A hexacopter stands on two legs, and this fitting holds the top of one. The datum is the point where the leg's axis meets the underside of the hub's 2 mm floor plate.

- The leg is a 25 mm tube that leans 18 degrees outboard. Its end stops 6 mm from the datum along its axis.
- The plate has 3.2 mm holes on a 36 x 28 mm rectangle about the datum, the 36 mm running fore and aft. M3 x 8 screws come down through them.
- Two more holes lie 35 mm outboard, 12.5 mm fore and aft. Above them an arm bracket, tied to both hub plates, has M3 threads.
- Landing puts 105 N on the leg's foot, 128 mm outboard. The thin plate must not take that moment alone.
- A folded arm hangs beyond 60 mm outboard.
- The tube comes out with a hand key.
- 600 a year.

The moment is 105 x 0.128 = 13.5 N m, too much to leave to a 2 mm plate. So the 6 mm flange has a tongue, 33 mm wide, that reaches out under the arm bracket. Two screws pass through tongue and plate into the bracket, which carries the moment to both hub plates. The other four screws enter threads in the flange.

The tube sits 25 mm deep in a leaning collar of 30 mm diameter, closed by two M2.5 pinch screws on the outboard side. A collar that grew straight out of a bolted flange could not close. I therefore cut a 1.2 mm slit across its outboard half, just below the plinth that joins it to the flange, and end it in a 3 mm hole. That half is then free to move while the inboard half stays joined to the flange.

It is milled from 6061 in four settings, one on each side of the flange, one along the leg and one from the side for the pinch screws, and anodised.

The model, in CadQuery:

```python
"""Leg socket, drawn upside down: the origin is the datum, z = 0 the underside of the floor plate, and +z points down."""

import cadquery as cq

TUBE_D = 25  # standard 25 x 23 carbon tube, ground to h9
SEAT_PLAY = 0.05  # in a tube seat before it is clamped
SEAT_D = TUBE_D + SEAT_PLAY
SLIT_W = 1.2
LEAD_IN = 0.3
M25 = 2.5
M3 = 3
M25_CLEAR = 2.7
M3_CLEAR = 3.2
PIVOT_R = 187
FORK_W, CHEEK_T = 30, 5
FORK_SCREW_X, FORK_SCREW_Y = (-47, -17.5), (FORK_W - CHEEK_T) / 2
LUG_W, LUG_OUT, LUG_ROOT_R, LUG_TIP_R = 10, 19, 4.2, 1
PINCH_OUT = 16.2
PINCH_SEAT_D = 5
SPLAY = 18
LEG_Y = 105
SOCKET_D, SOCKET_L = 30, 31
SOCKET_FLOOR, SOCKET_WAY_D, SOCKET_PINCH_Z = 6, 22, (20.5, 27.5)
SOCKET_W, SOCKET_DEPTH, SOCKET_T, SOCKET_R, SOCKET_PITCH = 44, 36, 6, 4, (36, 28)  # flange
TONGUE_W, TONGUE_OUT = 33, 42  # reaches under the arm bracket, which passes a landing's moment to both hub plates
TONGUE_SCREW_OUT = PIVOT_R + FORK_SCREW_X[0] - LEG_Y
PLINTH_D, PLINTH_OUT, PLINTH_TOP = 32, (2.5, 12.5), 15
CROSS_SLIT_OUT = 3  # a cross slit on the plinth frees the collar's outboard half, so that it closes although the flange is bolted
SLIT_END_D, SLIT_END_Z = 3, PLINTH_TOP + SLIT_W / 2  # the cross slit ends in a hole


def collar(diameter, height):
    """A tube collar with its pinch lug toward -y."""
    lug = cq.Workplane().box(LUG_W, LUG_OUT, height, centered=(True, False, False)).translate((0, -LUG_OUT, 0))
    return (
        cq.Workplane()
        .circle(diameter / 2)
        .extrude(height)
        .union(lug)
        .edges("|Z")
        .filter(lambda e: abs(abs(e.Center().x) - LUG_W / 2) < 0.01 and e.Center().y > -diameter / 2)
        .fillet(LUG_ROOT_R)
        .edges("|Z and <Y")
        .fillet(LUG_TIP_R)
    )


def tongue_screws():
    return [(i * FORK_SCREW_Y, -TONGUE_SCREW_OUT) for i in (1, -1)]


def socket_flange():
    x, y = SOCKET_W / 2, SOCKET_DEPTH / 2
    return (
        cq.Workplane()
        .polyline([(x, y), (-x, y), (-x, -y), (-TONGUE_W / 2, -TONGUE_OUT), (TONGUE_W / 2, -TONGUE_OUT), (x, -y)])
        .close()
        .extrude(SOCKET_T)
        .edges("|Z")
        .fillet(SOCKET_R)
        .faces(">Z")
        .workplane(origin=(0, 0, 0))
        .rarray(*SOCKET_PITCH, 2, 2)
        .hole(M3)
        .faces(">Z")
        .workplane(origin=(0, 0, 0))
        .pushPoints(tongue_screws())
        .hole(M3_CLEAR)
    )


def socket_plinth():
    return (
        cq.Workplane()
        .center(0, -sum(PLINTH_OUT) / 2)
        .slot2D(PLINTH_OUT[1] - PLINTH_OUT[0] + PLINTH_D, PLINTH_D, 90)
        .extrude(SOCKET_L)
    )


def splayed(part, angle):
    return part.rotate((0, 0, 0), (1, 0, 0), angle)


# the socket is worked with the leg's axis on z, then splayed so that its flange lies on z = 0; outboard is -y
above_plinth = cq.Workplane(origin=(0, 0, PLINTH_TOP)).box(
    2 * SOCKET_W, 2 * SOCKET_W, SOCKET_L, centered=(True, True, False)
)
socket = (
    splayed(socket_plinth(), -SPLAY)
    .cut(above_plinth)
    .union(collar(SOCKET_D, SOCKET_L - PLINTH_TOP).translate((0, 0, PLINTH_TOP)))
    .union(splayed(socket_flange(), -SPLAY))
)

# tube seat and the way through its floor
mouth = cq.Workplane(origin=(0, 0, SOCKET_L))
socket = (
    socket.copyWorkplane(mouth)
    .cskHole(SEAT_D, SEAT_D + 2 * LEAD_IN, 90, depth=SOCKET_L - SOCKET_FLOOR)
    .copyWorkplane(mouth)
    .hole(SOCKET_WAY_D)
)

# slits
for across, high in ((PLINTH_D, SLIT_W), (SLIT_W, SOCKET_L)):
    slit = cq.Workplane().box(across, LUG_OUT, high, centered=(True, False, False))
    socket = socket.cut(slit.translate((0, -CROSS_SLIT_OUT - LUG_OUT, PLINTH_TOP)))
slit_end = (
    cq.Workplane("YZ")
    .moveTo(-CROSS_SLIT_OUT, SLIT_END_Z)
    .circle(SLIT_END_D / 2)
    .extrude(SOCKET_W / 2, both=True)
)
socket = socket.cut(slit_end)

# pinch screws: head seat, clearance, thread
for diameter, depth in ((PINCH_SEAT_D, LUG_W), (M25_CLEAR, -LUG_W / 2), (M25, -2 * LUG_W)):
    pinches = (
        cq.Workplane("YZ", origin=(LUG_W / 2, 0, 0))
        .pushPoints([(-PINCH_OUT, z) for z in SOCKET_PINCH_Z])
        .circle(diameter / 2)
        .extrude(depth)
    )
    socket = socket.cut(pinches)

result = splayed(socket, SPLAY)
```
